The moving table of a linear slide needs a cover over its carriage and dust strip. x from the table's middle, y from the centreline, z from the mounting face.

- Carriage: rails at z 57.5, y ±17.2 to ±24.8, with M2.5 threads at (±13, ±21). Tool pads, 12 mm long, rise from them to z 60 at x −26, 0 and 26, and alone carry the tool. Deck edges: y ±24.8.
- Grease nipples: x 7.5, z 52, both sides; a grease gun must reach them.
- Strip: 31 mm wide, crest at z 55.4, flat at z 48.1 from x ±50.
- Two strip shoes hang from the cover at x ±41.2, seated at z 52, with 2.2 mm tapping screws at y ±19.5; 5 N each.
- Strip clamps enter at the end stops, up to z 50.3.

Stay above z 48.4, within x ±59 and y ±27; the ends may enter a recess 48 mm wide. 1,500 a year; dust, grease, knocks.

No tool load reaches the cover, so ABS is enough, and one moulding can hold roof, skirts and shoe mounts. The roof is 2 mm thick, which takes a flush M2.5 countersunk head, and the skirts are 1.15 mm.

The top lies at z 59.5. Six windows let the pads stand 0.5 mm proud, so a tool plate never rests on plastic. The roof sits on the rails at z 57.5.

The cover is 116 x 52.5 mm and reaches 8 mm beyond the point where the strip lies flat again. Toward each end it slopes down and narrows to about 41 mm, so it enters the recess freely. A mouth 33 mm wide and open to z 52 passes the strip and its clamps.

A notch of 21.5 x 6.6 mm in each skirt bares the nipple. Four tapered bosses with 1.7 mm pilot holes carry the shoes. The core forms the mouths, notches and pilot holes, and the walls have 1 degree of draft.

The model, in FreeCAD:

```python
"""Table cover."""

import math
import FreeCAD as App
import Part
from FreeCAD import Vector

TABLE_Z = 60
DRAFT = 1
CLEAR = {2: 2.4, 2.5: 2.9, 3: 3.4, 4: 4.5}
SUNK_HEAD = 2.24  # ISO 10642: head over thread diameter
DECK_Y = 24.8
DECK_Z = 48.6
RAIL_Z = 57.5
TROUGH_Y = 17.2
PAD_L = 12
LOAD_X = 26
LOAD_Y = 21
COVER_X = LOAD_X / 2
SHOE_X = 41.2
SHOE_Z = 52
EAR_Y = 19.5
BOSS_D = 4.8
BOSS_TOP = 57.8
BOSS_HOLE = (1.7, 5.6)
COVER_L, COVER_W, COVER_TOP, SKIRT_T, ROOF_T = 116, 52.5, 59.5, 1.15, 2
CREASE_X, CREASE_STEP, CREASE_Y, FACET_X = 43, 0.6, 23, 35
NOSE_Y, NOSE_Z, MOUTH_W, MOUTH_Z = 19.5, 54.5, 33, 52
NOTCH_L, NOTCH_Z, NOTCH_CORNER = 21.5, 55.2, 1  # in each skirt: bares the deck's edge and the grease nipple


def both_sides(half):
    """A whole outline from its right half, listed from bottom to top."""
    return [*half, *[(-y, z) for y, z in reversed(half)]]


def sunk(m, below, depth):
    """A countersunk clearance hole whose head lies so far below the face."""
    head, r = SUNK_HEAD * m / 2, CLEAR[m] / 2
    cone_h = head - r
    mouth = Part.makeCylinder(head, 1 + below, Vector(0, 0, -below))
    cone = Part.makeCone(r, head, cone_h, Vector(0, 0, -below - cone_h))
    shank = Part.makeCylinder(r, depth - below - cone_h, Vector(0, 0, -depth))
    return mouth.multiFuse([cone, shank])


def drafted(d, z0, z1):
    """A round boss that is d across at z0 and narrows down toward z1."""
    h = z0 - z1
    return Part.makeCone(d / 2 - h * math.tan(math.radians(DRAFT)), d / 2, h, Vector(0, 0, z1))


PADS_X = (-LOAD_X, 0, LOAD_X)
COVER_HOLES = [(s * COVER_X, t * LOAD_Y) for s in (-1, 1) for t in (-1, 1)]


def facet(a, b, c, inset):
    """The space outside the plane through three corners of the cover, moved in by inset."""
    a, b, c = Vector(*a), Vector(*b), Vector(*c)
    normal = (b - a).cross(c - a)
    normal.normalize()
    if normal.z < 0:
        normal = normal * -1
    size = 3 * COVER_L
    block = Part.makeBox(size, size, size, Vector(-size / 2, -size / 2, 0))
    place = App.Placement(a - normal * inset, App.Rotation(Vector(0, 0, 1), normal))
    return block.transformed(place.toMatrix())


def cover_outline(inset, z):
    """The cover's outline at height z, with every edge moved in by inset."""
    end, side = COVER_L / 2, COVER_W / 2
    turn = math.atan2(side - NOSE_Y - 1, end - CREASE_X)
    x = CREASE_X - inset * math.tan(turn / 2)
    y = NOSE_Y + 1 - inset * math.tan((math.pi / 2 - turn) / 2)
    half = [(x, inset - side), (end - inset, -y), (end - inset, y), (x, side - inset)]
    points = [Vector(px, py, z) for px, py in both_sides(half)]
    return Part.makePolygon(points + points[:1])


def cover_body(skirt=0.0, roof=0.0):
    """The outer form of the table's cover, or the room inside it."""
    end, side, lean = COVER_L / 2, COVER_W / 2, (COVER_TOP - DECK_Z) * math.tan(math.radians(DRAFT))
    top = COVER_TOP - roof
    narrowing = (top - DECK_Z) * math.tan(math.radians(DRAFT))
    body = Part.makeLoft([cover_outline(skirt, DECK_Z), cover_outline(skirt + narrowing, top)], True, True)
    drop = roof - 0.5 if roof else 0
    for s in (-1, 1):
        points = [
            Vector(s * (CREASE_X - skirt), -side, TABLE_Z),
            Vector(s * (CREASE_X - skirt), -side, COVER_TOP - CREASE_STEP - drop),
            Vector(s * end, -side, NOSE_Z - drop),
            Vector(s * end, -side, TABLE_Z),
        ]
        body = body.cut(Part.Face(Part.makePolygon(points + points[:1])).extrude(Vector(0, 2 * side, 0)))
    for s in (-1, 1):
        for t in (-1, 1):
            corners = (s * FACET_X, t * (side - lean), COVER_TOP), (s * CREASE_X, t * CREASE_Y, COVER_TOP), (s * end, t * NOSE_Y, NOSE_Z - 1)
            body = body.cut(facet(*corners, skirt * 1.2))
    return body


def cover_openings():
    """The mouths that let the strip and its clamps in, and the notches in the skirts."""
    openings = []
    for s in (-1, 1):
        corner = Vector(s * COVER_L / 2 - 2 * SKIRT_T, -MOUTH_W / 2, DECK_Z)
        openings.append(Part.makeBox(4 * SKIRT_T, MOUTH_W, MOUTH_Z - DECK_Z, corner))
    for side in (-1, 1):
        y = DECK_Y if side > 0 else -DECK_Y - 2 * SKIRT_T
        notch = Part.makeBox(NOTCH_L, 2 * SKIRT_T, NOTCH_Z - DECK_Z, Vector(-NOTCH_L / 2, y, DECK_Z))
        edges = [e for e in notch.Edges if abs(e.CenterOfMass.z - NOTCH_Z) < 0.01 and e.BoundBox.YLength > SKIRT_T]
        openings.append(notch.makeFillet(NOTCH_CORNER, edges))
    return openings


SHOE_BOSSES = [(s * SHOE_X, t * EAR_Y) for s in (-1, 1) for t in (-1, 1)]


def boss_holes():
    """Pilot holes for the shoes' screws."""
    d, depth = BOSS_HOLE
    return [Part.makeCylinder(d / 2, depth, Vector(x, y, SHOE_Z)) for x, y in SHOE_BOSSES]


cover = cover_body().cut(cover_body(SKIRT_T, ROOF_T))
for opening in cover_openings():
    cover = cover.cut(opening)

pad_l, pad_w = PAD_L + 0.8, DECK_Y - TROUGH_Y + 0.3
for x in PADS_X:
    for s in (-1, 1):
        corner = Vector(x - pad_l / 2, s * (DECK_Y + TROUGH_Y) / 2 - pad_w / 2, RAIL_Z)
        cover = cover.cut(Part.makeBox(pad_l, pad_w, TABLE_Z - RAIL_Z, corner))

for x, y in COVER_HOLES:
    cover = cover.cut(sunk(2.5, 0, ROOF_T).translated(Vector(x, y, COVER_TOP)))

for x, y in SHOE_BOSSES:
    cover = cover.fuse(drafted(BOSS_D, BOSS_TOP, SHOE_Z).translated(Vector(x, y, 0)))
for hole in boss_holes():
    cover = cover.cut(hole)

result = cover.removeSplitter()
Part.show(result)
```
